Back half of a toy robot's hollow head, which a child turns by hand. Heights count from the torso's top face at the neck, sideways distances from the neck's axis. The seam plane holds that axis.

- Face half: its edge follows an outline 61.6 mm wide, from 2 to 59 mm high; the ear holes cut its width to 59 mm. Spigots 3.8 mm wide and 0.8 mm high stand at (±20.2, 49.1) and (±18.2, 11.3). Screws of 2 × 8 mm, head 3.8 mm, come from behind. Its half of the neck's collar has a lug 8 mm wide, below the torso's ring, that stops the head against the torso at 90° each way.
- Torso: a ring with a 25.6 mm bore, from 0 down to −2.15. A 24 × 1 mm O-ring gives friction in it. The head must not lift out. Eight thin wires pass through.
- Ears (mm), axis 29.8 up: a 24.9 × 1 disc, cut flat 9.8 behind its axis, outer face 26.2 out; on it a 25 × 1.7 flange with a 23 barrel.

Twist: 2 N m. Build 30,000 a year.

The seam runs through the neck and both ears, so each half holds half of every round seat, and closing the head traps the ears and forms the collar. The shell opens toward the seam and leaves a two-plate mould without slides. ABS suits the knocks and the visible skin; walls are 1.6 mm.

The collar has a 25.4 mm journal and, below the torso's ring, a 28.8 mm flange that keeps the head from lifting. The groove is 24 mm across, which leaves the 1 mm O-ring about 0.8 mm and squeezes it for friction. The 21.6 mm bore passes the wires. Under the groove the wall is only 1.2 mm, so the 2 N m twist needs a test on first samples.

Screw heads sit in deep tunnels, 2.3 mm behind the seam, so 5.7 mm of each screw reaches the face half. Ribs back the ear seats, 1.25 mm thick at the seam and up to 1.7 mm where they meet the skin. That is as thick as the wall, so first samples must be checked for sink marks behind the ears. The hood stands 0.8 mm proud above the nape, and a shallow line runs round the back below the crown.

The part in CadQuery (millimetres):

```python
"""Rear head shell. The seam is y = 0 and the back looks to +y; the brief's heights count from z = 128.7."""

import math
import cadquery as cq

BOTH = (1, -1)
WALL = 1.6
RIB = 1.1
DRAFT = math.tan(math.radians(0.7))  # ribs, bosses and flat ends
LEAN = math.tan(math.radians(2))  # skins at their seam
LARGE = (2, 8, 3.8, 4.2)
SPIGOT = 0.8
SEAT = 2.3
PLAY = 0.1  # a side, round what lies in a pocket
HEAD = [(0, 129.8, 156.5, 188, 29.3, 34.5), (12, 131.5, 156.5, 186.6, 27.4, 31.8), (21, 136, 157, 182.5, 23, 25.4),
        (27, 142.5, 157.5, 176.3, 16.6, 17.2), (29.7, 147.6, 158.2, 169.6, 10.8, 10.8), (30.8, 152.5, 158.5, 164.5, 6, 6)]
HEAD_FULL = 2.3
HOOD = 0.8  # the hood stands proud of face, chin and nape, along this line (y, z)
HOOD_LINE = [(-16.8, 192), (-17.8, 183), (-19.6, 174), (-20.5, 164), (-20.2, 154), (-18.4, 146.5), (-13, 141.5), (-6, 139.2), (0, 138.7),
             (13, 141), (24.8, 146.3), (32.5, 152.6), (37, 157.5)]
CROWN_LINE_Z = 173
HEAD_SCREWS = [(s * x, z) for x, z in ((20.2, 177.8), (18.2, 140)) for s in BOTH]
EAR_Z = 158.5
EAR_D = 23
EAR_BOARD_X = 26.2
EAR_BOARD_FLAT = 9.8
EAR_FLANGE = 1.7
EAR_FLANGE_D = 25
NECK_D, NECK_Z = 28, 128.7
NECK_JOURNAL_D = 25.4
NECK_BORE = 21.6
NECK_RING_Z = 126.3
NECK_END_Z = 124.8
NECK_FLANGE_D = 28.8
ORING_Z = (NECK_Z + NECK_RING_Z) / 2
THIN_BOARD = 1


def even(rows, count):
    """Rows at even steps on smooth curves through the given ones."""
    steps = [math.dist(a, b) for a, b in zip(rows, rows[1:])]
    rates = [[(v - u) / h for u, v in zip(a, b)] for a, b, h in zip(rows, rows[1:], steps)]
    slopes = [[(p * k + q * h) / (h + k) for p, q in zip(a, b)] for a, b, h, k in zip(rates, rates[1:], steps, steps[1:])]
    slopes = [[2 * r - s for r, s in zip(rates[0], slopes[0])], *slopes, [2 * r - s for r, s in zip(rates[-1], slopes[-1])]]
    run, out = [sum(steps[:k]) for k in range(len(steps) + 1)], []
    for i in range(count):
        s = run[-1] * i / (count - 1)
        k = min(sum(start <= s for start in run), len(steps)) - 1
        h, t = steps[k], (s - run[k]) / steps[k]
        out.append([(1 + 2 * t) * (1 - t) ** 2 * a + t * (1 - t) ** 2 * h * p + t * t * (3 - 2 * t) * b + t * t * (t - 1) * h * q
                    for a, b, p, q in zip(rows[k], rows[k + 1], slopes[k], slopes[k + 1])])
    return out


def oval(angle, full):
    """A point of the unit oval: full = 2 is a circle, 5 nearly a square."""
    c, s = math.cos(angle), math.sin(angle)
    r = (abs(c) ** full + abs(s) ** full) ** (-1 / full)
    return r * c, r * s


def arch(low, crest, high, depth, full, points):
    """Half a section from high over the crest to low. It leans in for draft and runs one point past the seam."""
    ovals = [oval(math.pi * k / 2 / points, full) for k in range(-1, 2 * points + 2)]
    return [(crest + ((high - crest if c > 0 else crest - low) - LEAN * depth * s) * c, depth * s) for c, s in ovals]


def inward(grid, inset):
    """The grid moved square to its surface; the two end sections stay plane, square to x."""
    last, n = len(grid) - 1, len(grid[0])

    def normal(i, j):
        before, after = max(j - 1, 0), min(j + 1, n - 1)
        return (grid[min(i + 1, last)][j] - grid[max(i - 1, 0)][j]).cross(grid[i][after] - grid[i][before]).normalized()

    middle = grid[last // 2]
    centre = sum(middle, cq.Vector()) * (1 / n)
    way = math.copysign(1, normal(last // 2, n // 2).dot(centre - middle[n // 2]))
    moved = [[p + normal(i, j) * (way * inset) for j, p in enumerate(row)] for i, row in enumerate(grid)]
    for i in (0, last):
        level = sum(p.x for p in moved[i]) / n
        moved[i] = [cq.Vector(level, p.y, p.z) for p in moved[i]]
    return moved


def lofted(grid, inset=0):
    """A solid through rows of points, `inset` under their surface."""
    grid = [[cq.Vector(*p) for p in row] for row in grid]
    wires = []
    for row in inward(grid, inset) if inset else grid:
        curve = cq.Edge.makeSpline(row, parameters=[float(k) for k in range(len(row))])
        wires.append(cq.Wire.assembleEdges([curve, cq.Edge.makeLine(row[-1], row[0])]))
    return cq.Workplane(obj=cq.Solid.makeLoft(wires))


def head_skin(inset=0):
    rows = even([(-r[0], *r[1:]) for r in HEAD[:0:-1]] + HEAD, 23)
    return lofted([[(r[0], d, z) for z, d in arch(*r[1:4], r[5], HEAD_FULL, 8)] for r in rows], inset)


def pin(x, z, y0, y1, d, draft=DRAFT):
    """A round boss or recess along y: d at y0, and wider by its draft toward y1."""
    length = y1 - y0
    return cq.Solid.makeCone(d / 2, d / 2 + draft * length, length, cq.Vector(x, y0, z), cq.Vector(0, 1, 0))


def rib(x0, x1, z, y0, y1):
    """A rib along y: true size at y0, and wider by its draft toward y1."""
    width, grow = x1 - x0, 2 * DRAFT * (y1 - y0)
    return (
        cq.Workplane("XZ", origin=((x0 + x1) / 2, y0, z))
        .rect(width, RIB)
        .workplane(offset=y0 - y1)
        .rect(width + grow, RIB + grow)
        .loft(ruled=True)
    )


def grown(points, by):
    """An anticlockwise outline, moved outward."""
    ways = [(b[1] - a[1], a[0] - b[0]) for a, b in zip([points[-1], *points], [*points[1:], points[0]])]
    return [(u + by * p / math.hypot(p, q), v + by * q / math.hypot(p, q)) for (u, v), (p, q) in zip(points, ways)]


def under_hood(grow=0):
    line = grown(HOOD_LINE, -grow)
    return (
        cq.Workplane("YZ")
        .moveTo(*line[-1])
        .lineTo(45, line[-1][1])
        .lineTo(45, 120)
        .lineTo(-45, 120)
        .lineTo(-45, line[0][1])
        .lineTo(*line[0])
        .spline(line[1:], includeCurrent=True)
        .close()
        .extrude(80, both=True)
    )


def ear_seat():
    """The room of an ear's bezel and board, in the wall and the ribs."""
    back, front = EAR_BOARD_X - THIN_BOARD - 0.05, EAR_BOARD_X + EAR_FLANGE + PLAY
    hole, flange = EAR_D / 2 + PLAY, EAR_FLANGE_D / 2 + PLAY
    profile = [(0, 22), (9, 22), (9, back - 0.15), (flange, back), (flange, front), (hole, front + 0.06), (hole, 36), (0, 36)]
    seat = (
        cq.Workplane("XY", origin=(0, 0, EAR_Z))
        .polyline([(h, -r) for r, h in profile])
        .close()
        .revolve(360, (0, 0, 0), (1, 0, 0))
    )
    flat = EAR_BOARD_FLAT + PLAY
    beside_board = cq.Workplane("XY", origin=(20, flat, 140)).box(EAR_BOARD_X - 0.05 - 20, 20 - flat, 40, centered=False)
    return seat.cut(beside_board)


def neck_collar():
    r, journal, flange, groove = NECK_D / 2, NECK_JOURNAL_D / 2, NECK_FLANGE_D / 2, 12
    profile = [(9, NECK_END_Z + 0.15), (12.6, NECK_END_Z), (flange, NECK_END_Z + 0.1), (flange, NECK_RING_Z - 0.2), (journal, NECK_RING_Z - 0.1), (journal, ORING_Z - 0.65),
               (groove, ORING_Z - 0.6), (groove, ORING_Z + 0.6), (journal, ORING_Z + 0.65), (journal, NECK_Z), (r, NECK_Z + 0.07), (r, 130.5), (r + 0.4, 131.6), (r + 1.4, 132.8), (r + 2.6, 134.6), (9, 134.6)]
    return cq.Workplane("XZ").polyline(profile).close().revolve(180, (0, 0, 0), (0, 1, 0))


def head_room():
    """The hollow of the head, less its ear ribs and screw bosses."""
    room = head_skin(WALL).cut(under_hood(1.5).cut(head_skin(WALL + HOOD)))
    for z in (EAR_Z - 10.5, EAR_Z - 4, EAR_Z + 4, EAR_Z + 10.5):
        room = room.cut(rib(23.9, 34, z, -6, 30)).cut(rib(-34, -23.9, z, -6, 30))
    for x, z in HEAD_SCREWS:
        room = room.cut(pin(x, z, -8, 36, LARGE[3] + 1.9))
    return room


def head_shell():
    """Hood, neck, ear seats and screw bosses."""
    behind_seam = cq.Workplane("XY").box(180, 90, 230, centered=(True, False, False))
    neck_bore = cq.Workplane("XY", origin=(0, 0, 120)).circle(NECK_BORE / 2).extrude(17)
    seat = ear_seat()
    return (
        head_skin()
        .intersect(behind_seam)
        .cut(under_hood().cut(head_skin(HOOD)))
        .union(neck_collar())
        .cut(head_room())
        .cut(neck_bore)
        .cut(seat)
        .cut(seat.mirror("YZ"))
    )


def make_rear_head_shell():
    crown_line = (
        cq.Workplane("YZ")
        .polyline([(1, CROWN_LINE_Z - 0.5), (40, CROWN_LINE_Z - 1), (40, CROWN_LINE_Z + 1), (1, CROWN_LINE_Z + 0.5)])
        .close()
        .extrude(80, both=True)
    )
    shell = head_shell().cut(crown_line.cut(head_skin(0.35)))
    along_y = cq.Vector(0, 1, 0)
    for x, z in HEAD_SCREWS:
        socket = cq.Solid.makeCone((1.9 * LARGE[0] + 0.15) / 2, (1.8 * LARGE[0] + 0.15) / 2, SPIGOT + 0.6, cq.Vector(x, -0.5, z), along_y)
        clearance = cq.Solid.makeCylinder((LARGE[0] + 0.3) / 2, SEAT + 2, cq.Vector(x, -1, z), along_y)
        recess = pin(x, z, SEAT, 40, LARGE[3] - 0.15)
        shell = shell.cut(socket).cut(clearance).cut(recess)
    return shell


result = make_rear_head_shell()
```
